This cover closes an outdoor fibre box to IP67 in full sun, up to 70 °C, and is taken off on a mast, where its screws must not drop out. Measured from the centre of the joint plane, the box's rim is 240 x 80 mm with R8.5 corners and carries a tongue 1.2 mm wide and 2.5 mm high, centred 2.6 mm inside the edge and passing 7.8 mm inboard of each screw axis, in an arc about that axis, with R2.4 bends on its centre line where it turns in from the edge; a foam strip 3 mm wide and 6.4 mm high must lie over it. Four plastic screws stand at x = ±111, y = ±31, each with a head 12.8 mm across and 9.5 mm high whose underside sits 15.5 mm above the joint, a 7.6 mm neck 19 mm long, then 11 mm of thread, 9.7 mm over the crests, 8 mm at the root and 1.5 mm pitch, pulling 600 N; 20,000 covers are made a year in moulds without unscrewing cores, and 34 mm of height is free.

Heads that end flush fix the height: 15.5 + 9.5 = 25 mm. The lid is an injection-moulded tray of UV-stabilised ASA with a 3 mm top, fed in the middle of that top. Plain ABS does not stand full sun for years: it chalks and turns brittle, and the thin walls at the screws would crack first. ASA stays tough there far longer, and shrinks much as ABS does, so the sizes are the same for either.

The groove is 6.5 mm deep and 2.8 mm wide, so the 3 mm foam is held by a light sideways squeeze and the tongue sinks 2.4 mm into it. The rim then lands on the box and limits the squeeze.

Each screw head sits in a 13.2 mm well and bears on the ledge round a 10 mm hole. That is 50 mm², or 12 MPa at 600 N. Below the ledge, a ridge of 0.9 turn stands in to 8.3 mm across. The 7.6 mm neck slides through it and the 9.7 mm thread does not, so the screw stays with the lid. Because the ridge is under one turn, straight pins from both sides can form it.

The price of the flush heads is a wall only about 1 mm thick outside each well.

CAD program (FreeCAD, mm):

```python
"""Lid of UV-stabilised ASA, drawn upside down: z = 0 is the middle of its outer top, and z points down to the joint plane at z = 25."""

from math import radians, tan
import FreeCAD as App
import Part
from FreeCAD import Vector

LENGTH, WIDTH, CORNER_R, FLOOR, EDGE_R = 240, 80, 8.5, 3, 0.8
LID_H, LID_BAND, LID_STEP = 25, 7.5, 1
DRAFT = 1
PIN_DRAFT = 0.6
SCREW_X, SCREW_Y = 111, 31
SEAL_INSET, SEAL_R, SEAL_BEND = 2.6, 7.8, 2.4  # the seal line: inside the rim, round each screw, at its bends
GROOVE_W, GROOVE_DEPTH, LIP_W = 2.8, 6.5, 0.9
SCREW_PITCH = 1.5
SCREW_CREST = 9.7
SCREW_ROOT = 8
THREAD_LAND = 0.3
HEAD_H = 9.5
WELL_D, WELL_DEPTH = 13.2, HEAD_H  # the well centres the head on a ledge of 50 mm2
KEEPER_Z, KEEPER_TURN, THREAD_PLAY = 12, 0.9, 0.15  # a moulded turn of thread in the lid keeps the screw captive
MOUTH_D = 11
KEEPER_TOP = KEEPER_Z + 1.5 * SCREW_PITCH
CORNERS = [(x, y) for x in (-SCREW_X, SCREW_X) for y in (-SCREW_Y, SCREW_Y)]


def rounded_outline(corners, z):
    """A closed wire at height z through square corners (x, y, radius)."""
    arcs = []
    for i, (x, y, r) in enumerate(corners):
        corner = Vector(x, y, z)
        before = Vector(corners[i - 1][0], corners[i - 1][1], z)
        following = corners[(i + 1) % len(corners)]
        after = Vector(following[0], following[1], z)
        start = corner + (before - corner).normalize() * r
        end = corner + (after - corner).normalize() * r
        centre = start + end - corner
        middle = centre + (corner - centre).normalize() * r
        arcs.append((start, middle, end))
    edges = []
    for i, (start, middle, end) in enumerate(arcs):
        edges.append(Part.Arc(start, middle, end).toShape())
        edges.append(Part.LineSegment(end, arcs[(i + 1) % len(arcs)][0]).toShape())
    return Part.Wire(edges)


def seal_outline(z, inward=0, bend=None):
    """What the seal line encloses, drawn in by `inward`."""
    inset, radius = SEAL_INSET + inward, SEAL_R + inward
    bend = bend or SEAL_BEND - inward
    x, y = LENGTH / 2 - inset, WIDTH / 2 - inset
    notch_x, notch_y = SCREW_X - radius, SCREW_Y - radius
    return rounded_outline(
        [
            (notch_x, notch_y, radius),
            (notch_x, y, bend),
            (-notch_x, y, bend),
            (-notch_x, notch_y, radius),
            (-x, notch_y, bend),
            (-x, -notch_y, bend),
            (-notch_x, -notch_y, radius),
            (-notch_x, -y, bend),
            (notch_x, -y, bend),
            (notch_x, -notch_y, radius),
            (x, -notch_y, bend),
            (x, notch_y, bend),
        ],
        z,
    )


def rim_outline(z, inward):
    """The outer rim, drawn in by `inward`."""
    x, y, r = LENGTH / 2 - inward, WIDTH / 2 - inward, CORNER_R - inward
    return rounded_outline([(x, y, r), (-x, y, r), (-x, -y, r), (x, -y, r)], z)


def tub(height, band, step):
    """The outside of the lid: drafted walls and a wider band at the rim."""
    slope = tan(radians(DRAFT))
    body = Part.makeLoft([rim_outline(0, step + height * slope), rim_outline(height, step)], True, True)
    body = body.makeFillet(EDGE_R, [e for e in body.Edges if abs(e.CenterOfMass.z) < 0.1])
    rim = Part.makeLoft([rim_outline(height - band, band * slope), rim_outline(height, 0)], True, True)
    return body.fuse(rim).removeSplitter()


def corner_pins(z, direction, d, depth):
    """The room that four drafted core pins leave at the screws."""
    end_r = d / 2 - depth * tan(radians(PIN_DRAFT))
    return [Part.makeCone(d / 2, end_r, depth, Vector(x, y, z), Vector(0, 0, direction)) for x, y in CORNERS]


def thread_turn(root, crest, half_land, turns=1):
    """A 60 degree thread groove or ridge between two radii, from the +x side at z = 0."""
    half_wide = half_land + (crest - root) * tan(radians(30))
    helix = Part.makeHelix(SCREW_PITCH, turns * SCREW_PITCH, root)
    profile = Part.makePolygon(
        [
            Vector(root, 0, -half_land),
            Vector(crest, 0, -half_wide),
            Vector(crest, 0, half_wide),
            Vector(root, 0, half_land),
            Vector(root, 0, -half_land),
        ]
    )
    return Part.Wire(helix.Edges).makePipeShell([profile], True, True)


groove_draw = GROOVE_DEPTH * tan(radians(PIN_DRAFT))
cavity_draw = (LID_H - FLOOR) * tan(radians(DRAFT))

groove = Part.makeLoft(
    [
        seal_outline(LID_H - GROOVE_DEPTH, -GROOVE_W / 2 + groove_draw),
        seal_outline(LID_H, -GROOVE_W / 2),
    ],
    True,
    True,
)
lip = Part.makeLoft(
    [
        seal_outline(LID_H - GROOVE_DEPTH, GROOVE_W / 2 - 0.05),
        seal_outline(LID_H, GROOVE_W / 2 - 0.05 + groove_draw),
    ],
    True,
    True,
)
cavity = Part.makeLoft(
    [
        seal_outline(FLOOR, GROOVE_W / 2 + LIP_W + cavity_draw, bend=EDGE_R / 2 - cavity_draw),
        seal_outline(LID_H, GROOVE_W / 2 + LIP_W, bend=EDGE_R / 2),
    ],
    True,
    True,
)

lid = tub(LID_H, LID_BAND, LID_STEP).cut(groove).fuse(lip).cut(cavity).removeSplitter()
lid = lid.makeFillet(EDGE_R / 2, [e for e in lid.Edges if abs(e.CenterOfMass.z - FLOOR) < 0.1])
lid = lid.cut(corner_pins(0, 1, WELL_D, WELL_DEPTH))
lid = lid.cut(corner_pins(LID_H, -1, MOUTH_D, LID_H - KEEPER_TOP))
lid = lid.cut([Part.makeCylinder(SCREW_CREST / 2 + THREAD_PLAY, LID_H, Vector(x, y, 0)) for x, y in CORNERS])

keeper = thread_turn(SCREW_ROOT / 2 + THREAD_PLAY, SCREW_CREST / 2 + THREAD_PLAY + 0.1, THREAD_LAND / 2, KEEPER_TURN)
for x, y in CORNERS:
    lid = lid.fuse(keeper.translated(Vector(x, y, KEEPER_Z)))

result = lid.removeSplitter()
Part.show(result)
```
